This is the working face of an induction sealing head, the part that touches the bottle cap. Datum: the outer face at z 0, with z rising into the head, in mm.
- Caps: flat, with mouths of 20 to 100, pressed with up to 50 N.
- Coil: 104 across with a 20 eye, its underside at z 5.5. It must never come closer to the face than z 5, and may reach 80 °C.
- Coil carrier: disc 112 across at z 11.5, with a tongue 108 across that enters this part by 1.5; the joint must keep drips out all round. A hub 19 across comes down through the coil's eye and can prop the face from inside.
- The magnetic field must pass through without heating the part.
- Drips and wiping; the coil is live.
- 20,000 a year.

Metal would heat in the field, so the cover is plastic. PBT-GF30 V0 stays stiff beside a coil at 80 °C, and it can be welded to a carrier of the same material. It is injection moulded as a closed shallow dish with no holes, so drips can't reach the coil through it.

Face and rim are 2 mm thick. The sides have 1.5° of draft and the edge a 1 mm radius, which leaves a flat 109 mm across, more than the largest mouth. The gate can sit at the rim, which leaves the face clean. A small cap presses only on the middle, where the hub stands behind the wall.

Six radial ribs, 38 mm long, rise inside to z 5. They end 0.5 mm below the coil, so it can't sag any further toward the face. They are only 1.1 mm thick at the top, well under the wall, to limit sink marks on the outside.

CAD program (CadQuery, mm):

```python
"""Face cover."""

import math
import cadquery as cq

HEAD_R = 56
FACE_T = 2
COIL_H = 6
COIL_Z, COIL_PLAY, FACE_RIB_T = 5.5, 0.5, 1.1  # the coil stands back from the face, over ribs, so that the sealing foil in the largest cap doesn't damp the coil's resonant circuit too strongly
FORMER_Z = COIL_Z + COIL_H
FERRITE, FERRITE_R, FERRITES = (38, 10, 5), 32.5, 6


def pin(r, start, end, draft=1.0):
    """A cone about z with radius r at height start, widening toward end by the draft."""
    wide = r + abs(end - start) * math.tan(math.radians(draft))
    cone = cq.Solid.makeCone(r, wide, abs(end - start), cq.Vector(0, 0, start), cq.Vector(0, 0, end - start))
    return cq.Workplane(obj=cone)


def block(width, length, start, end, draft=1.0):
    """A block with these sizes at height start, widening toward end by the draft."""
    more = abs(end - start) * math.tan(math.radians(draft))
    return (
        cq.Workplane("XY", origin=(0, 0, start))
        .rect(width, length)
        .workplane(offset=end - start)
        .rect(width + 2 * more, length + 2 * more)
        .loft(ruled=True)
    )


def cover_outside():
    return pin(HEAD_R, FORMER_Z, 0, -1.5).edges("<Z").fillet(1)


def cover_room():
    # ribs that keep the coil back
    rib = block(FERRITE[0], FACE_RIB_T, COIL_Z - COIL_PLAY, FACE_T).val()
    ribs = (
        cq.Workplane("XY")
        .polarArray(FERRITE_R, 0, 360, FERRITES)
        .eachpoint(lambda loc: rib.moved(loc))
    )
    room = pin(HEAD_R - FACE_T, FORMER_Z, FACE_T, -1.5).cut(ribs)
    return room.faces("<Z").edges().fillet(0.6)


result = cover_outside().cut(cover_room())
```
